A pair of these rollers, turning toward each other on axes 60.2 mm apart, pinches loose portions of 12 to 20 g from a falling column of sticky rice 23 mm thick and 55 wide. Each turns 60° a portion and slides by hand onto a 10 mm shaft that reaches 49 mm in from its rear face, with a 4 × 26 mm cross pin centred 3.5 mm from that face, between two plates 56 mm apart. The shafts are geared one to one, and both pins come into the line between the axes together. A jam can put 4.2 N m on one roller, it is washed daily in a sink, and 3,000 are needed a year.

A step of 60° means six pockets. Their floors lie at a radius of 20, so two facing pockets close round a portion about 20 mm thick without crushing it. At 59.4 mm diameter the lands pass 0.8 mm apart, which parts the rice without the rollers touching. The pockets grow shallower toward their open ends.

I mould it in HDPE, which is safe with food and lets sticky rice go. Solid, it would sink and warp, so it is hollow, with about 2 mm under the pocket floors and six inner ribs. The open end has a recess for a welded cap that keeps washing water out. Four slides form the pockets.

The pin drops into a slot 6 mm deep in the rear face. In a jam it presses 4,200/18 = 233 N on each arm. The pin is round and the slot's wall flat, so they meet along a line 8 mm long, and the HDPE yields there at about 25 MPa until the contact is 233/(8 × 25) = 1.2 mm wide. That is a dent about 0.1 mm deep, which adds a little play and still drives the roller. The bore is drilled to 10.2 after moulding, loose enough to slide on by hand. At 55 mm long, it leaves 0.5 mm at each end.

The model, in CadQuery:

```python
"""Forming roller. Six pockets, each half a portion of rice, that grow shallower toward their open ends."""

from math import radians, tan
import cadquery as cq

SKIN = 2.5
DRAFT = 0.6
FORM_D = 59.4
POCKETS = 6
POCKET_FLOOR = 20
ROLLER_L = 55
ROOM_R, CAP_R, CAP_T, HUB_R = 18.3, 19.3, 2, 7.6  # each roller is hollow, and closed by a welded cap
SHAFT_D = 10
BORE_PLAY = 0.1
PIN_D = 4
PIN_L = 26
ROLLER_BORE = SHAFT_D + 2 * BORE_PLAY
DRIVE_SLOT = 6


def lean(length, angle=DRAFT):
    return length * tan(radians(angle))


def pin_slot(grow=0):
    """Round a shaft's cross pin."""
    return cq.Workplane("XY").slot2D(PIN_L + 2 + 2 * grow, PIN_D + BORE_PLAY + 2 * grow)


def roller_room():
    """The hollow of a roller with the recess for its cap, round the tube for the shaft, the bar over the pin slot and six ribs."""
    room = (
        cq.Workplane("XZ")
        .polyline([
            (HUB_R - lean(SKIN, 0.5), SKIN),
            (ROOM_R - lean(ROLLER_L - SKIN), SKIN),
            (ROOM_R - lean(CAP_T), ROLLER_L - CAP_T),
            (CAP_R, ROLLER_L - CAP_T),
            (CAP_R, ROLLER_L),
            (HUB_R - lean(ROLLER_L, 0.5), ROLLER_L),
        ])
        .close()
        .revolve(360, (0, 0, 0), (0, 1, 0))
    )
    room = room.cut(cq.Workplane("XY").rect(FORM_D, PIN_D + 6).extrude(DRIVE_SLOT + SKIN, taper=1))
    rib = cq.Workplane("XY").rect(FORM_D, 1.9).extrude(ROLLER_L - 10, taper=0.5)
    for a in (30, 90, 150):
        room = room.cut(rib.rotate((0, 0, 0), (0, 0, 1), a))
    return room


def roller_slot():
    return pin_slot(0.05).extrude(DRIVE_SLOT, taper=0.5)


def roller_bore():
    return (
        cq.Workplane("XZ")
        .polyline([
            (0, 0),
            (SHAFT_D / 2 + 0.9, 0),
            (ROLLER_BORE / 2, 0.9 - BORE_PLAY),
            (ROLLER_BORE / 2, ROLLER_L),
            (0, ROLLER_L),
        ])
        .close()
        .revolve(360, (0, 0, 0), (0, 1, 0))
        .union(roller_slot())
    )


section = (
    cq.Sketch()
    .polygon([(0, -9.8), (11, -16.6), (11, 16.6), (0, 9.8), (0, -9.8)])
    .vertices("<X")
    .fillet(5)
    .reset()
    .faces()
    .val()
    .outerWire()
)
pocket = cq.Workplane(obj=cq.Solid.makeLoft([
    section.moved(cq.Location((POCKET_FLOOR + rise, 0, z)))
    for z, rise in ((-0.5, 1.4), (9, 0.15), (ROLLER_L / 2, 0), (ROLLER_L - 9, 0.15), (ROLLER_L + 0.5, 1.4))
]))

roller = cq.Workplane("XY").circle(FORM_D / 2).extrude(ROLLER_L)
for i in range(POCKETS):
    roller = roller.cut(pocket.rotate((0, 0, 0), (0, 0, 1), i * 360 / POCKETS))
roller = roller.cut(roller_room()).cut(roller_bore())

result = roller
```
